Two finger shafts of a prosthetic hand lie end to end on one axis, each with a worm wheel, and their facing ends need a common support in the 8.8 mm between the wheels. The shaft ends are 3.96 mm in diameter, one carries a magnet that a 5 × 1.5 mm angle sensor must read, and each loads the support with about 220 N when its motor stalls. The palm frame's deck is level with the shaft axis but stops 9.2 mm short of it; midway between the wheels it has M2.5 threads 11.8 and 19.2 mm from the axis and a 2 mm dowel at 15.5 mm. One per hand, 100 a year.

The gap between the wheels sets the thickness: 8.6 mm, with 0.1 mm free on each side. It is shared out along the axis. A 6 mm seat 2.5 mm deep at each end takes a bronze bush, and the 3.6 mm between them, bored to 5.1 mm, houses the sensor. A 3 mm cross hole leads its cable out at the top.

The deck stops short of the shafts, so the block reaches out from a foot 4.5 mm high to an eye 11.6 mm across, which leaves 2.8 mm of wall round the bushes.

Two stalled shafts push together with up to 440 N, mostly along the deck. Two M2.5 screws clamp the foot, and the dowel between them fixes the eye's place along the deck. The foot's underside is level with the shafts' axis, so that face sets how deep both wheels mesh.

It is milled from 7075. Both bush seats are bored on one axis, so the shafts stay in line.

The part in build123d (millimetres):

```python
"""Pillow block. Between the two worm wheels: a bush for each shaft, and the angle sensor.

In the hand's coordinates: the shafts' axis runs along z at x = 170, y = -3, and the block's middle is at z = 13.75. The foot lies toward -x, and the top faces -y."""

import math
from build123d import *

X, Y, Z = Vector(1, 0, 0), Vector(0, 1, 0), Vector(0, 0, 1)
CUT = Mode.SUBTRACT
CLEAR = {2: 2.2, 2.5: 2.7, 3: 3.2}
LEAD_IN = 0.3
WHEEL_W = 4
BUSH_L = 2.5
INDEX_Z, FINGER_PITCH = 23.5, 19.5
FINGERS = {name: (INDEX_Z - k * FINGER_PITCH, *x) for k, (name, *x) in enumerate((("Index", 212, 231, 271), ("Middle", 210, 236, 276), ("Ring", 208, 231, 271), ("Little", 206, 217.5, 251.5)))}
KNUCKLE_Y = -3
SLOT_W = 2.7
CRANK_X = 170
LAYER = SLOT_W / 2
GROUP_WHEEL, INDEX_WHEEL = FINGERS["Middle"][0] + LAYER + WHEEL_W / 2, FINGERS["Index"][0] - LAYER - WHEEL_W / 2
PILLOW_Z = (GROUP_WHEEL + INDEX_WHEEL) / 2
DECK_Y = -3
PILLOW_BOLTS = (150.8, 158.2)
PILLOW_DOWEL = 154.5
SENSOR_D = 5


def belt(*circles):
    """The face inside a band laid anticlockwise round circles (u, v, r); a corner is (u, v), a hollow has a negative r."""
    circles = [(Vector(c[0], c[1]), c[2] if len(c) > 2 else 0) for c in circles]
    runs = []
    for (a, ra), (b, rb) in zip(circles, circles[1:] + circles[:1]):
        turn = math.atan2((b - a).Y, (b - a).X) - math.acos((ra - rb) / (b - a).length)
        out = Vector(math.cos(turn), math.sin(turn))
        runs.append((a + out * ra, b + out * rb))
    edges = []
    for (p, q), (start, _), (_, r) in zip(runs, runs[1:] + runs[:1], circles[1:] + circles[:1]):
        edges += [Edge.make_line(p, q), *([Edge.make_tangent_arc(q, q - p, start)] if r else [])]
    return Face(Wire(edges))


def prism(axis, a, b, face, mode=Mode.ADD):
    """A sketch in (y, z), (x, z) or (x, y), extruded from a to b along that axis."""
    plane, way = {"x": (Plane.YZ.offset(a), X), "y": (Plane.XZ.offset(-a), Y), "z": (Plane.XY.offset(a), Z)}[axis]
    extrude(plane * face, b - a, dir=way, mode=mode)


def hole(at, way, d, depth):
    add(Solid.make_cylinder(d / 2, depth, Plane(at, z_dir=way)), mode=CUT)


def lead_in(at, way, d, width=LEAD_IN):
    """The chamfer at the mouth of a hole."""
    add(Solid.make_cone(d / 2 + width + 0.02, d / 2 - 0.1, width + 0.12, Plane(Vector(at) - way * 0.02, z_dir=way)), mode=CUT)


def seat(at, way, d, depth):
    hole(at, way, d, depth)
    lead_in(at, way, d)


low, high = GROUP_WHEEL + WHEEL_W / 2 + 0.1, INDEX_WHEEL - WHEEL_W / 2 - 0.1
with BuildPart() as part:
    prism("z", low, high, belt((148, DECK_Y - 4.5), (163, DECK_Y - 4.5), (CRANK_X, KNUCKLE_Y, 5.8), (162, DECK_Y), (148, DECK_Y)))
    hole((CRANK_X, KNUCKLE_Y, low), Z, SENSOR_D + 0.1, high - low)
    for z, way in ((low, Z), (high, -Z)):
        seat((CRANK_X, KNUCKLE_Y, z), way, 6, BUSH_L)
    hole((CRANK_X, KNUCKLE_Y, PILLOW_Z), -Y, 3, 7)  # lead
    seat((PILLOW_DOWEL, DECK_Y, PILLOW_Z), -Y, 2.01, 5)
    for x in PILLOW_BOLTS:
        hole((x, DECK_Y, PILLOW_Z), -Y, CLEAR[2.5], 5)

result = part.part
```
